Leaves and grit fall into a drone's 16 litre spray tank when it is filled in the field. Put something in the filler neck that stops the coarse dirt and lifts out for rinsing. A 50 mesh filter further on deals with the fine dirt.

Datum: the neck's upper rim, with the neck upright. The neck is 95 mm inside and 100 mm outside. The screw cap above has a bore of 101 mm and presses down on whatever lies on the rim, through one soft gasket above it and one 2 mm gasket below it. The lower gasket has a bore of 93 mm and should stay on your part when it is lifted out. There is at least 70 mm of free depth below the rim.

Filling should take no more than a minute. It sits in pesticide. 2,000 a year.

I make it a basket that hangs by its flange, moulded in PP, which resists the chemicals. The flange is 99.2 mm across and 1.2 mm thick, so it lies between the two gaskets inside the cap.

Below the flange, the first 5 mm are nearly straight and 93.8 mm across. The lower gasket stretches onto this and comes out with the basket, and 0.6 mm remains to the neck all round. From there the wall tapers strongly to the floor, so it lifts out and leaves the mould easily.

While water runs in, the tank's air has to get out. The lower gasket closes the gap at the rim, and with slots in the floor only, the water covers every slot. The air then has to bubble up against the water or lift the basket, and the minute is most likely out of reach. So the wall has 24 upright air slots, 1.2 mm wide, from 6 to 14 mm below the flange. The air rises between the basket and the neck and leaves through them, above the water.

The floor has 30 radial slots of 22 x 1.2 mm, 792 mm² in all. With the water kept at the lower edge of the air slots, 28 mm deep, it leaves at 0.74 m/s. With a flow factor of 0.6 that is 0.35 L/s, so 16 litres take about 45 seconds. With 24 slots they would take 57, which leaves too little in hand. A filling still has to be timed. Slots in the floor need no slides, and nor do air slots of this height on this taper, since the two halves of the mould can meet in them.

The part in CadQuery (millimetres):

```python
"""Strainer. z = 0 is the underside of the flange, 2 mm above the neck's rim when the cap is closed."""

import cadquery as cq

TANK_WALL = 2.5
FILLER_D = 100
STRAINER_R, STRAINER_T, STRAINER_H, STRAINER_NECK = FILLER_D / 2 - TANK_WALL - 0.6, 1.2, 42, 5


def turned(profile):
    """A solid of revolution from (radius, place along the axis) points."""
    return cq.Workplane("XZ").polyline(profile).close().revolve(360, (0, 0, 0), (0, 1, 0))


r, floor = STRAINER_R, -STRAINER_H
strainer = turned([(0, floor), (r - 8, floor), (r - 0.1, -STRAINER_NECK), (r, 0), (FILLER_D / 2 - 0.4, 0), (FILLER_D / 2 - 0.4, STRAINER_T),
                   (r - STRAINER_T, STRAINER_T), (r - 0.1 - STRAINER_T, -STRAINER_NECK), (r - 8 - STRAINER_T, floor + STRAINER_T),
                   (0, floor + STRAINER_T)])

floor_slots = (
    cq.Workplane("XY")
    .workplane(offset=floor)
    .polarArray(23, 0, 360, 30)
    .rect(22, 1.2)
    .extrude(STRAINER_T)
)
# air slots in the wall: the tank's air leaves here, above the water
air_slots = (
    cq.Workplane("XY")
    .workplane(offset=-14)
    .polarArray(r - 2, 0, 360, 24)
    .rect(8, 1.2)
    .extrude(8)
)

result = strainer.cut(floor_slots).cut(air_slots)
```
